- Carries one driven wheel of a 15 kg robot and its gearmotor under the chassis, and keeps axle and gearbox in line.
- Datum: gearbox face on the wheel's axis; z outboard.
- Gearbox: 46 mm square flange, 25 mm spigot, four M4 screws on a 37 mm square.
- Coupling: 20 mm across, z 3.5 to 28.5. Its set screw at z 24 is tightened from below after assembly.
- Bearings: two 6001 (12 x 28 x 8), at z 32.5 to 40.5 and 48.5 to 56.5, held by a DIN 472 circlip.
- Chassis: flat underside 26 mm above the axis. Two 4 mm dowels 59 mm apart at z 21.5; four M4 screws on 59 x 29 mm about the same middle.
- Wheel hub: hollow, 41 mm bore from z 52. A turning axle flange starts at z 61.
- Load at z 64: 220 N up, and 60 N sideways 40 mm below the axis.
- Thread and film must be kept from the bearings.
- Volume: 6,000 a year.

Square flange, chassis flange and body share one cross-section, so an extruded 6063 profile gives most of the shape. It is sawn to 60 mm, and its outer 17 mm is turned to a 36 mm nose. The nose reaches 8 mm into the hub and shields the bearings, with 2.5 mm around it and 1 mm to the axle flange.

The 25 mm gearbox register and the bearing seat are bored in one chucking, so they are in line whatever the profile's tolerance. The seat is 27.99 mm, a light press fit; the shoulder at z 32.5 and the circlip groove hold the bearings.

The top flange is 70 mm wide and 7 mm thick, enough for M4 threads. The wheel loads tip the bracket about the flange's outer edge: (220 × 21 + 60 × 66) / 36 = 238 N, shared by two screws.

An 8 mm hole below, at z 24, admits the key for the coupling.

The part in CadQuery (millimetres):

```python
"""Drive bracket."""

import cadquery as cq

TYRE_D = 80
AXLE_Z = TYRE_D / 2
CHASSIS_Z = 66
GEARBOX_FLANGE = 46
GEARBOX_HOLES = 37
SPIGOT_D = 25
BRACKET_L, BRACKET_W, BRACKET_FLANGE_T, BRACKET_HOLES = 43, 70, 7, (29.5, 14.5)
NOSE_D, NOSE_END = 36, 60
BEARING_D = 28
BEARING_W = 8
BEARING_SEAT = BEARING_D - 0.01
DOWEL_SEAT = 3.98
SEAT_Z = 32.5
SPACER_L = 8
BEARING_ZS = (SEAT_Z, SEAT_Z + BEARING_W + SPACER_L)
COLLAR_Z = BEARING_ZS[1] + BEARING_W
BORE_GROOVE = (29.4, 1.3, COLLAR_Z + 0.1)  # DIN 472 28 x 1.2: diameter, width, start
COUPLING_SCREWS = (8, 24)


def turned(profile):
    """A solid of revolution about z from its outline (diameter, z)."""
    points = [(d / 2, z) for d, z in profile]
    return cq.Workplane("XZ").polyline(points).close().revolve(360, (0, 0, 0), (0, 1, 0))


def groove(d, sizes):
    root, width, start = sizes
    return [(d, start), (root, start), (root, start + width), (d, start + width)]


def rounded_bar(x, y, length, width, radius):
    """A bar along z, as long as the bracket, with rounded corners."""
    return cq.Workplane("XY").center(x, y).rect(length, width).extrude(BRACKET_L).edges("|Z").fillet(radius)


def bracket_body():
    """The drive bracket's extruded profile; y points up."""
    body = rounded_bar(0, 0, GEARBOX_FLANGE, GEARBOX_FLANGE, 3)
    body = body.union(rounded_bar(0, CHASSIS_Z - AXLE_Z - BRACKET_FLANGE_T / 2, BRACKET_W, BRACKET_FLANGE_T, 1))
    r = GEARBOX_FLANGE / 2 + 1
    return (
        body.cut(rounded_bar(-r, 0, 10, 22, 4))
        .cut(rounded_bar(0, -r, 22, 10, 4))
        .cut(rounded_bar(r, 0, 10, 22, 4))
    )


top = CHASSIS_Z - AXLE_Z
nose = cq.Workplane("XY").circle(NOSE_D / 2).extrude(NOSE_END).faces(">Z").edges().chamfer(0.5)
bore = turned([(0, 0), (SPIGOT_D + 1, 0), (SPIGOT_D, 0.5), (SPIGOT_D, SEAT_Z), (BEARING_SEAT, SEAT_Z), *groove(BEARING_SEAT, BORE_GROOVE),
               (BEARING_SEAT, NOSE_END - 0.5), (BEARING_D + 1, NOSE_END), (0, NOSE_END)])
bracket = bracket_body().union(nose).cut(bore)

gearbox_face = cq.Workplane("XY").rarray(GEARBOX_HOLES, GEARBOX_HOLES, 2, 2)
bracket = bracket.cut(gearbox_face.circle(2).extrude(9))
bracket = bracket.cut(gearbox_face.circle(1.65).extrude(12))

flange_face = cq.Workplane("XZ", origin=(0, top, BRACKET_L / 2))
bracket = bracket.cut(
    flange_face.pushPoints([(-BRACKET_HOLES[0], 0), (BRACKET_HOLES[0], 0)])
    .circle(DOWEL_SEAT / 2)
    .extrude(BRACKET_FLANGE_T)
)
bracket = bracket.cut(  # M4
    flange_face.rarray(2 * BRACKET_HOLES[0], 2 * BRACKET_HOLES[1], 2, 2)
    .circle(2)
    .extrude(BRACKET_FLANGE_T)
)

bracket = bracket.cut(  # for the coupling's key
    cq.Workplane("XZ", origin=(0, -GEARBOX_FLANGE / 2, COUPLING_SCREWS[1]))
    .circle(4)
    .extrude(-GEARBOX_FLANGE / 2)
)

result = bracket
```
